At the top of the robot's lift, something has to guide the ball screw, hold its safety brake and stop the carriage. Measure from the screw's axis and down from the column's end, which a screwed-on cap closes.

- The aluminium column has a channel 60 wide, its floor 29 behind the axis. M5 screws come through the floor, 18 to each side and 32 down.
- A front cover lies 52 ahead, with M3 screws 23 to each side, 32 down.
- Bearing 12 x 28 x 8, from 20 to 28 down. The steel screw is held at its lower end, 1.15 m away, and must be free to grow.
- Brake: 56 across, seated 19 down, three M3 on a 50 circle, its lead 25 to one side and 23.5 behind.
- The carriage stops 52 down, 30 ahead, against a 12 thick buffer with an M4 stud, with up to 2,100 N.

30 a year.

Everything here hangs on one axis, so it is one block of 6061, 81 mm deep and 40 high, milled and bored. It is 59.84 mm wide: 0.16 of play lets it slide into the channel, and its screws then centre it.

The bearing's seat is 28.02 mm, a sliding fit, and 10 mm deep for a bearing of 8. That leaves 1 mm each way. Over 1.15 m and 30 K, column and screw differ by about 0.4 mm, so it is enough.

Above the bearing a step 19 mm deep takes the brake, with its three threads and a 4.5 mm hole for the lead. In front of the step a post 22 mm thick keeps the full height and bears on the column's cap. When the carriage hits the buffer, the 2,100 N go up through this post and not only into the two M5 screws.

CAD program (CadQuery, mm):

```python
"""Top block. Upside down. The brake sits in its step; the post in front of that bears on the top cap."""

import math
import cadquery as cq

COLUMN_TOP = 1820
COVER_Y = -180
COVER_T = 3
GUIDE_SEAT = -118
GUIDE_H = 28
WEB_Y = -96
CHANNEL_X = 30
BLOCK_PLAY = 0.16  # between a bearing block and the channel; its countersunk screws centre it
SCREW_Y = -125
END_BLOCK_X = CHANNEL_X - BLOCK_PLAY / 2
END_BLOCK_H = 40
SCREW_BRAKE_D = 56
SCREW_BRAKE_BOLTS = 50
BRAKE_STEP = 19
BRAKE_LEAD_AT = (25, -101.5, 870)
FLOAT_PLAY, FLOAT_ROOM = 0.02, 1  # the top bearing's outer ring slides in its seat, and has this room each way
CARRIAGE_BACK = GUIDE_SEAT - GUIDE_H
BLOCK_SCREW_X = 18
BLOCK_SCREW_Z = 32
PITCH = {3: 0.5, 4: 0.7, 5: 0.8}


def ring_of(d, n, z, start):
    """n points on a bolt circle."""
    angles = [math.radians(start + k * 360 / n) for k in range(n)]
    return [(d / 2 * math.cos(a), d / 2 * math.sin(a), z) for a in angles]


def tap(body, m, spots, way, depth):
    """Tapped holes, coarse; each is drilled two pitches deeper than its thread."""
    core, floor = (m - PITCH[m]) / 2, depth + 2 * PITCH[m]
    tool = (
        cq.Workplane("XZ")
        .polyline([(0, -0.5), (m / 2, -0.5), (m / 2, depth), (core, depth), (core, floor), (0, floor + 0.6 * core)])
        .close()
        .revolve(360, (0, 0, 0), (0, 1, 0))
        .val()
    )
    for at in spots:
        body = body.cut(cq.Workplane(obj=tool.moved(cq.Plane(origin=at, normal=way).location)))
    return body


COVER_SCREW_X = 23
THRUST_D = 28
BUFFER_Y = CARRIAGE_BACK - 9
SCREW_BRAKE_Z = COLUMN_TOP - BRAKE_STEP
TOP_BEARING_Z = SCREW_BRAKE_Z - FLOAT_ROOM - 8
BRAKE_ROOM = SCREW_BRAKE_D / 2 + 2

# On the screw's axis, z from the column's end. Its sides and back fit the milled channel
front, back = COVER_Y + COVER_T - SCREW_Y, WEB_Y - SCREW_Y
block = (
    cq.Workplane("YZ")
    .polyline([
        (front, 0),
        (-BRAKE_ROOM, 0),
        (-BRAKE_ROOM, BRAKE_STEP),
        (back, BRAKE_STEP),
        (back, END_BLOCK_H),
        (front, END_BLOCK_H),
    ])
    .close()
    .extrude(END_BLOCK_X, both=True)
)

# the bearing's seat reaches from the brake's step to seat
r = (THRUST_D + FLOAT_PLAY) / 2
seat = COLUMN_TOP - TOP_BEARING_Z + FLOAT_ROOM
bore = (
    cq.Workplane("XZ")
    .polyline([
        (0, BRAKE_STEP),
        (r + 0.5, BRAKE_STEP),
        (r, BRAKE_STEP + 0.5),
        (r, seat),
        (24 / 2, seat),
        (24 / 2, END_BLOCK_H),
        (0, END_BLOCK_H),
    ])
    .close()
    .revolve(360, (0, 0, 0), (0, 1, 0))
)
block = block.cut(bore)

block = tap(block, 5, [(x, back, BLOCK_SCREW_Z) for x in (-BLOCK_SCREW_X, BLOCK_SCREW_X)], (0, -1, 0), 11)
block = tap(block, 3, [(x, front, BLOCK_SCREW_Z) for x in (-COVER_SCREW_X, COVER_SCREW_X)], (0, 1, 0), 8)
block = tap(block, 4, [(0, BUFFER_Y - SCREW_Y, END_BLOCK_H)], (0, 0, -1), 9)
block = tap(block, 3, ring_of(SCREW_BRAKE_BOLTS, 3, BRAKE_STEP, 90), (0, 0, 1), 7)

brake_lead = (
    cq.Workplane("XY", origin=(-BRAKE_LEAD_AT[0], BRAKE_LEAD_AT[1] - SCREW_Y, BRAKE_STEP))
    .circle(4.5 / 2)
    .extrude(END_BLOCK_H - BRAKE_STEP)
)

result = block.cut(brake_lead)
```
